Needed: a tyre for a light rover that drives and skids round on loose, cloddy or wet soil. It has no air valve.

All sizes are from the wheel's centre, z along the axle.
- It is glued to a rim with a 55 mm seat out to z = ±21, sloping up to 62 mm diameter at z = ±24.5.
- The axle must stand 60 to 63 mm above a hard floor.
- Total width up to 68 mm.
- Load 15.5 N in normal use, 50 N at worst.
- Drive force at the tread up to 18 N; sideways scrub up to 30 N in turns.
- It should give a little over stones, and grip the same in forward and reverse on average over the vehicle, as tyres may be fitted either way round.
- Sun, mud, dew. Yearly need: 3,000.

With no air inside, the wall and its filling must carry 15.5 N and still give over stones. I use a hollow natural-rubber carcass, 2.6 mm thick, with a gently curved crown and round shoulders. Natural rubber is tough and resists tearing at the lugs. Sun and ozone crack it, so the compound needs carbon black, antiozonant and wax. Left hollow, the wall would be too soft to hold the axle 60 mm above a hard floor: the spikes stand at 62.7 mm, which leaves 2.7 mm to sink under 15.5 N. Two spikes bear the load at first. The wheel settles 0.2 mm between them and squashes them by 7.75 × 2.2 / (π × 4 × 2 × 0.9) = 0.8 mm, which takes 1.0 of the 2.7 mm. Taken as a shell of 63 mm mean radius in rubber of 4 MPa, the hollow wall would sink 0.375 × 15.5 × 63 / (4 × 2.6²) = 13.5 mm under a point load. The lugs and a broad footprint lessen that, but even a wall 6.8 mm thick all over, as at the lugs, would sink 2.0 mm. So a ring of firm closed-cell polyethylene foam, which takes 0.15 MPa to squash by a tenth, must fill the hollow. It is a piece of its own, which I ask the wheel's designer to add to each tyre: 108 mm outside, 55 mm bore, 50 mm wide with its shoulders rounded to 12 mm, narrowing to 34 mm between the feet, and slit to go in before the rim. With 7.8 N mm of bending stiffness in the wall and 0.057 N/mm³ in the foam, the wall sinks 7.75 / (8 × √(7.8 × 0.057)) = 1.5 mm under each spike. That leaves the axle at 62.7 − 1.0 − 1.5 = 60.2 mm, and the lugs, at 60.7 mm, help to bear the load. Lugs 3.2 mm high would put the spikes at 61.7 mm and leave only 1.7 mm for these 2.5 mm, so mine are 4.2 mm high. The axle's height with the foam in, under 15.5 N, is to be measured. How far it gives under 50 N is to be tested.

For grip there are 18 curved lugs on each side, staggered by half a pitch so that one side bites between the other's. Each is 4.4 mm wide and 4.2 mm high, runs over the shoulder for sideways hold, and bears three 2.2 mm spikes. The radius is 60.7 mm over the lugs and nearly 63 over the spikes; the width is 63 mm.

The feet match the rim's seat and slope, which gives the glue two faces on each side. Two low ribs run round each sidewall, as rim guard and scuff edge.

The tyre is moulded between sidewall plates and tread segments, then stripped off its core.

CAD program (CadQuery, mm):

```python
"""Tyre."""

import math
import cadquery as cq

CARCASS_R, CROWN_R, SHOULDER_R, SHOULDER_Z, TYRE_WALL = 56.5, 70, 15, 12.5, 2.6
LUGS, LUG_H, LUG_W, LUG_END = 18, 4.2, 4.4, 43  # so high that the loaded axle stays 60 above the floor
LUG_LINE = [(-11.5, -1.5), (0, 13), (8, 32)]  # (round the tyre, across it)
SPIKES, SPIKE_H, SPIKE_FOOT, SPIKE_TIP = (0.24, 0.56, 0.8), 2.2, 4, 1.8  # places along the lug
SIDE_RIBS, SIDE_RIB_W = ((33, 27.2), (40, 28.9)), 1.3  # rim guard and scuff rib: radius, how far out
SEAT_R = 27.5
LIP_R = 31
BEAD_Z = 21


CROWN_ANGLE = math.degrees(math.asin(SHOULDER_Z / (CROWN_R - SHOULDER_R)))
SHOULDER_X = CARCASS_R - CROWN_R + (CROWN_R - SHOULDER_R) * math.cos(math.radians(CROWN_ANGLE))


def on_carcass(angle, out=0):
    """(r, z) where the carcass faces so many degrees to the side, and so far outside it."""
    r, z, radius = (CARCASS_R - CROWN_R, 0, CROWN_R) if abs(angle) <= CROWN_ANGLE else (SHOULDER_X, math.copysign(SHOULDER_Z, angle), SHOULDER_R)
    return r + (radius + out) * math.cos(math.radians(angle)), z + (radius + out) * math.sin(math.radians(angle))


def carcass(out, least_r, *foot):
    """Crown and shoulders down to least_r, then along the foot's points (r, z), revolved."""
    last = math.degrees(math.acos((least_r - SHOULDER_X) / (SHOULDER_R + out)))
    outline = cq.Workplane("XZ").moveTo(*on_carcass(-last, out))
    for a, b in ((-last, -CROWN_ANGLE), (-CROWN_ANGLE, CROWN_ANGLE), (CROWN_ANGLE, last)):
        outline = outline.threePointArc(on_carcass((a + b) / 2, out), on_carcass(b, out))
    for r, z in [*foot, *[(r, -z) for r, z in foot[::-1]]]:
        outline = outline.lineTo(r, z)
    return outline.close().revolve(360, (0, 0, 0), (0, 1, 0))


def round_tyre(shape):
    """The shape once per lug on one side, and mirrored half a pitch further on the other."""
    mirrored = shape.mirror("XY")
    near = cq.Workplane().polarArray(0, 0, 360, LUGS).eachpoint(lambda loc: shape.moved(loc))
    far = cq.Workplane().polarArray(0, 180 / LUGS, 360, LUGS).eachpoint(lambda loc: mirrored.moved(loc))
    return near.add(far)


def tyre_skin():
    """The tyre as a solid: staggered chevron lugs, each with three spikes."""
    start, middle, end = LUG_LINE
    blade = (
        cq.Workplane("YZ", origin=(LUG_END - 3, 0, 0))
        .moveTo(*start)
        .threePointArc(middle, end)
        .offset2D(LUG_W / 2)
        .extrude(CARCASS_R - LUG_END + 10)
    )

    line = cq.Edge.makeThreePointArc(*[cq.Vector(*point) for point in LUG_LINE])
    spikes = []
    for share in SPIKES:
        round_it, across, _ = line.positionAt(share).toTuple()
        slope = max(across / (CROWN_R + LUG_H), (across - SHOULDER_Z) / (SHOULDER_R + LUG_H))
        angle = math.degrees(math.asin(slope))
        r, z = on_carcass(angle, LUG_H - 0.4)
        turn = cq.Location((0, 0, 0), (0, 0, 1), math.degrees(math.asin(round_it / r)))
        place = turn * cq.Location((r, 0, z), (0, 1, 0), 90 - angle)
        spikes.append(cq.Solid.makeCone(SPIKE_FOOT / 2, SPIKE_TIP / 2, SPIKE_H + 0.4).moved(place))

    skin = (
        round_tyre(blade.val())
        .combine()
        .intersect(carcass(LUG_H, LUG_END))
        .union(carcass(0, LIP_R, (SEAT_R, BEAD_Z), (0, BEAD_Z)))
    )
    for r, z in SIDE_RIBS:
        skin = skin.union(cq.Workplane(origin=(0, 0, -z)).circle(r + SIDE_RIB_W).circle(r).extrude(2 * z))
    return skin.union(round_tyre(cq.Compound.makeCompound(spikes)))


def tyre_room():
    """The hollow, which a separate foam ring fills."""
    return carcass(-TYRE_WALL, SEAT_R + 1, (SEAT_R, BEAD_Z - TYRE_WALL), (SEAT_R, BEAD_Z), (0, BEAD_Z))


result = tyre_skin().cut(tyre_room())
```
